- Purpose: hold the tail of a gearmotor in its housing without rattle, and take up the tolerances of both.
- Datum: the motor's axis and its front flange face.
- Motor end cap: 61 mm across, from 90 to 97 mm behind the flange.
- Housing: narrow curved saddles below and on the upper flanks, 32.1 mm from the axis and centred 93.5 mm behind the flange.
- The motor's nose is located rigidly at the front; its torque is taken there too.
- Load: part of the motor's 13 N weight, and about 75 N across the axis when the drive jams, before belt tension.
- Environment: dry, sealed, up to 60 °C.
- It must stay on the motor while the motor is put in.
- 40,000 a year, two per machine.

Between the 30.5 mm radius of the cap and the saddles lies a gap of 1.6 mm. A hard spacer would need that gap to be exact; rubber can fill it with some squeeze.

I cut a ring 7 mm long from extruded EPDM tube, as long as the cap's step. The bore is 60 mm, so it stretches by 1 mm onto the cap. That grips with only about 4 N, enough for handling but not for putting the motor in: the motor slides forward along its axis, and over the last 5 mm the flank saddles would catch a square front edge, which would stand 0.9 mm too far out, and push the ring toward the cap's open end. So the front outer edge has a bevel 2 mm long and 1.5 mm deep. On the cap that edge lies 31.5 mm from the axis, flush with the motor's 63 mm body ahead of it and 0.6 mm inside the saddles, so they ride up the bevel. The full wall begins 92 mm behind the flange, where the widest saddle begins.

The saddles still drag on the ring, so it is bonded to the cap with a cyanoacrylate suited to EPDM, bevel toward the flange, and its outside is then dusted with talc. The flank saddles press on two strips of about 17 by 2.4 mm with some 3.5 N/mm²; at a friction of 0.5 they drag with about 140 N. Over the 240 mm² of bond under the strips that is 0.6 N/mm², and a sound bond on EPDM holds more than 1. The ring doesn't come off whole again, so it is replaced with the motor. The wall is 2.5 mm. The saddles press it to 1.6 mm, about a third, so it still grips when the housing or the motor is a few tenths off size.

The squeeze is high, but it acts only at the narrow saddles and the rubber can bulge to both sides. EPDM stands 60 °C. A tube section needs no mould; a slanted knife cuts the bevel as the tube turns.

The part in CadQuery (millimetres):

```python
"""Motor cushion."""

from math import radians, tan
import cadquery as cq

MOTOR_L = 102
MOTOR_CAP = (5 - MOTOR_L, 12 - MOTOR_L)  # from the flange's face
CUSHION_D = 65
CUSHION_T = 2.5
CUSHION_BEVEL = 2  # long, on the outer edge toward the flange
BEVEL_ANGLE = 37  # degrees; it makes the bevel 1.5 deep


def lean(height, angle):
    """How far a drafted wall moves in over its height."""
    return abs(height) * tan(radians(angle))


def make_motor_cushion():
    """It is stretched onto the gearmotor's end cap and bonded there, and the saddles of box and lid squeeze it.
    The flank saddles ride up its bevel as the motor slides in."""
    bevel = MOTOR_CAP[1] - CUSHION_BEVEL
    r = CUSHION_D / 2
    bore = r - CUSHION_T
    return (
        cq.Workplane("XZ")
        .polyline([
            (bore, MOTOR_CAP[0]),
            (r, MOTOR_CAP[0]),
            (r, bevel),
            (r - lean(CUSHION_BEVEL, BEVEL_ANGLE), MOTOR_CAP[1]),
            (bore, MOTOR_CAP[1]),
        ])
        .close()
        .revolve(360, (0, 0, 0), (0, 1, 0))
    )


result = make_motor_cushion()
```
